- Drives a small double-acting air gripper. Dimensions in mm, rearward from the piston's front face.
- Cylinder: 12 bore. Its parallel length ends 8.5 back, and the stroke is 3.6 rearward, so the seal must lie within 4.9.
- Rod: 3.47 spigot to 4.5, then M3. A nut at the rear clamps the piston against a flat disc in front with about 330 N.
- Seals: profiled packing 12 x 8 x 1.4 to the cylinder; O-ring 3.5 x 1 to the rod.
- Carries a ring magnet, 11 x 7 x 2, at its front for outside switches. The clamp must not squeeze it.
- The rear face lands on a metal ring, 7 to 9.5 in diameter, with 65 N.
- Air at 0.15 to 0.7 MPa, greased.
- 3,000 a year.

Brass leaves the magnet's field alone, runs well on a greased bore and turns fast. Lands, groove, step and bore are cut in one chucking, so they share one axis.

The lands are 11.94 mm, 0.06 mm under the cylinder. The packing groove is 8 mm in diameter and 1.6 mm wide. It starts 3 mm back and ends at 4.6 mm, so the seal stays in the parallel bore over the whole stroke.

The magnet sits on a 6.8 mm step. The step is 2.2 mm long and the magnet 2 mm, so the clamp force passes through the brass. After chamfers the step's end has about 8.4 mm² of face. The 330 N of clamping and 79 N of air push at 0.7 MPa give at most about 49 MPa.

A recess inside the step, 5.1 mm in diameter and 1.3 mm deep, squeezes the rod's O-ring by about 18 percent. The total length is 6 mm.

The part in OpenSCAD (millimetres):

```openscad
// Piston.

$fn = 96;

EDGE_BREAK = 0.2;
BORE_D = 12;
BORE_PLAY = 0.06;
PISTON_L = 6;
STEP_D = 6.8;
STEP_L = 2.2;
PISTON_GROOVE_D = 8;
PISTON_GROOVE_W = 1.6;
PISTON_GROOVE_AT = 3;
RECESS_D = 5.1;
RECESS_L = 1.3;
SPIGOT_D = 3.5;
LAND_D = BORE_D - BORE_PLAY;

module piston() {
    rotate_extrude()
        polygon([
            // Step for the magnet
            [RECESS_D / 2 + EDGE_BREAK, 0],
            [STEP_D / 2 - EDGE_BREAK, 0],
            [STEP_D / 2, EDGE_BREAK],
            [STEP_D / 2, STEP_L],
            [LAND_D / 2 - EDGE_BREAK, STEP_L],
            [LAND_D / 2, STEP_L + EDGE_BREAK],
            // Groove for the seal
            [LAND_D / 2, PISTON_GROOVE_AT],
            [PISTON_GROOVE_D / 2, PISTON_GROOVE_AT],
            [PISTON_GROOVE_D / 2, PISTON_GROOVE_AT + PISTON_GROOVE_W],
            [LAND_D / 2, PISTON_GROOVE_AT + PISTON_GROOVE_W],
            [LAND_D / 2, PISTON_L - EDGE_BREAK],
            [LAND_D / 2 - EDGE_BREAK, PISTON_L],
            // Hole for the spigot
            [SPIGOT_D / 2, PISTON_L],
            [SPIGOT_D / 2, RECESS_L],
            // Recess for the rod's O-ring
            [RECESS_D / 2, RECESS_L],
            [RECESS_D / 2, EDGE_BREAK]
        ]);
}

piston();
```
